After a 7 mm rod has been passed through a 7.4 mm cross hole in a vise's lock nut, this small piece goes on its end to keep it there; 20,000 a year are needed. It sits against the rod's shoulder, the datum, on a 4 mm spigot whose tip, 5.5 mm out, is spread by a punch to a 90 degree cone 5.2 mm across. Fingers push on it with 100 N, and when it is drawn up against the 15 mm nut it must swing past a wall 19 mm from the nut's axis, in a place with filings and damp.

The collar only has to be wider than the cross hole and comfortable to push. A plain cylinder does both, 10 mm across and 5.5 mm long. It overlaps the 7.4 mm hole by 1.3 mm all round. Drawn up to the nut, its outer corner is about 14 mm from the axis, well short of the wall.

The bore is 4.1 mm, a slip fit on the spigot. At the outer face it opens at 90 degrees to 5.2 mm, so the punched metal fills a cone and cannot pull back through.

The outer edge has a 1 mm radius for the fingers and the inner edge 0.5 mm.

Cold-heading steel C10C is formed and pierced on a header, with hardly any waste. Zinc goes on before fitting, as the collar itself is not deformed by the punch.

CAD program (CadQuery, mm):

```python
"""Lock collar. Its riveted face lies on z = 0."""

import cadquery as cq

UNDER_EDGE = 0.5
TOMMY_SPIGOT = 4
TOMMY_EDGE = 1
COLLAR_D = 10
COLLAR_L = 5.5
SPIGOT_PLAY, RIVET_SINK = 0.1, 0.6


def cap(d, length, radius):
    """A cold-headed end on z = 0."""
    return (
        cq.Workplane("XY")
        .circle(d / 2)
        .extrude(length)
        .faces(">Z")
        .edges()
        .fillet(radius)
        .faces("<Z")
        .edges()
        .fillet(UNDER_EDGE)
    )


collar = (
    cap(COLLAR_D, COLLAR_L, TOMMY_EDGE)
    .translate((0, 0, -COLLAR_L))
    .faces(">Z")
    .workplane()
    .cskHole(TOMMY_SPIGOT + SPIGOT_PLAY, TOMMY_SPIGOT + 2 * RIVET_SINK, 90)
)

result = collar
```
